This is the outer roof of an air shower cabin. It closes the space above the ceiling, where the door cables are plugged together.

- Datum: cabin middle, level with the tops of the door frames; x across, y in the walking direction.
- The frames' heads and, beyond x ±358, their jambs lie at y 430 to 500 mm, front and rear. All are open on top.
- The side boxes are 165 mm high here and 790 mm apart. Between y ±430 they step back to 798 mm.
- The ceiling's sides, 798 mm apart outside and 853 mm long, come up to the roof's underside at 164 mm. Their upper edges, turned in by 20 mm, are spot welded to it, and screws from the side boxes into these sides hold both.
- Fitters reach the plugs from above. Two lids of 740 x 330 mm, centred at y ±295, each have eight M4 screws at x ±120 and ±360, 155 mm either side of the lid's middle.
- Leads drop through 20 mm grommets, into the heads at (200, −465) and (−200, 465), and into the jambs at (376.5, −465) and (−376.5, 465).
- An M5 earth stud sits at (0, 100).
- Load: lids, cables and ceiling.
- 400 a year.

Little load rests on the roof, so 1 mm DC01 is enough, laser cut, folded and powder coated white.

Four parallel bends make a wide inverted channel: a top 1000 mm deep, a 165 mm face at front and rear, and returns that lie on the door frames. It needs no side walls, because the ceiling's upturned sides and the side boxes close it there. Over 857 mm the top reaches 4 mm further out on each side, to cover those sides where the boxes step back.

Two hatches of 700 x 290 mm let a fitter's hands in and leave a 20 mm lap under each lid. Between them a bridge 300 mm wide holds the top together and takes the earth stud. The returns are 70 mm deep at their ends and are cut back to 60 mm below the hatches, flush with the hatch edges.

Sixteen 5.4 mm holes take M4 clinch nuts, so the lids can be screwed on from above. Four 20.4 mm holes take the grommets.

The model, in OpenSCAD:

```openscad
// Roof pan.

$fn = 96;

HEIGHT = 2180;
DEPTH = 1000;
ROOM_W = 790;
ROOM_D = 860;
T_SKIN = 1;
X_ROOM = ROOM_W / 2;
Y_FACE = DEPTH / 2;
Y_ROOM = ROOM_D / 2;
FRAME_D = (DEPTH - ROOM_D) / 2;
CLINCH_4 = 5.4;
STUD = 5;  // the largest flush stud that clinches in a sheet of 1
PORT_D = 20.4;  // takes an M20 gland, a grommet or a plug
HEM = 4;
X_LEDGE = X_ROOM + HEM;
LEAF_W = 706;
LEAF_Z = [62, 1973];
DOOR_GAP = 5;
X_JAMB = LEAF_W / 2 + DOOR_GAP;
Z_HEAD = LEAF_Z[1] + DOOR_GAP;
FRAME_W = X_ROOM - X_JAMB;
Z_ROOF = Z_HEAD + FRAME_W;
X_LOCK = 200;
X_JAMB_PORT = X_ROOM - FRAME_W / 2;
Y_FRAME = Y_FACE - FRAME_D / 2;
CEILING_GAP = 1.5;
CEILING_L = ROOM_D - 2 * CEILING_GAP;
HATCH = [700, 290];
HATCH_Y = 295;
HATCH_LAP = 20;
ROOF_EARTH_AT = [0, 100];
EPS = 0.1;

// The four corners of a rectangle.
function corners(size, at = [0, 0]) =
    [for (j = [-1, 1], i = [-1, 1]) [at[0] + i * size[0] / 2, at[1] + j * size[1] / 2]];

HATCHES = [[0, -HATCH_Y], [0, HATCH_Y]];
HATCH_SCREWS = [for (share = [1, 1 / 3])
    each corners([(HATCH[0] + HATCH_LAP) * share, HATCH[1] + HATCH_LAP])];
HATCH_NUTS = [for (hatch = HATCHES, screw = HATCH_SCREWS) hatch + screw];

high = HEIGHT - Z_ROOF;

// Section of the folded sheet; the inside radius of its bends is one thickness.
module pan_section() {
    inset = 2 * T_SKIN;
    module core()
        translate([-Y_FACE + inset, inset])
            square([DEPTH - 2 * inset, high - 2 * inset]);

    difference() {
        offset(r = 2 * T_SKIN) core();
        offset(r = T_SKIN) core();
        translate([-Y_ROOM, -EPS])
            square([ROOM_D, T_SKIN + 2 * EPS]);
    }
}

// Holes that reach so far to each side of a height.
module holes(points, d, z = 0, reach = 5) {
    for (p = points)
        translate([p[0], p[1], z])
            cylinder(d = d, h = 2 * reach, center = true);
}

// A rectangular cutter with corners of radius r.
module opening(size, at, r, reach) {
    translate([at[0], at[1], -reach])
        linear_extrude(2 * reach)
            offset(r = r)
                square([size[0] - 2 * r, size[1] - 2 * r], center = true);
}

difference() {
    union() {
        rotate([90, 0, 90])
            linear_extrude(ROOM_W, center = true)
                pan_section();
        translate([-X_LEDGE, -CEILING_L / 2, high - T_SKIN])
            cube([2 * X_LEDGE, CEILING_L, T_SKIN]);
    }
    // leads of locks and contacts
    holes([for (side = [-1, 1], x = [X_LOCK, X_JAMB_PORT]) [side * x, -side * Y_FRAME]], PORT_D);
    for (at = HATCHES)
        opening(HATCH, at, 10, high + EPS);
    holes(HATCH_NUTS, CLINCH_4, high);
    holes([ROOF_EARTH_AT], STUD, high);
}
```
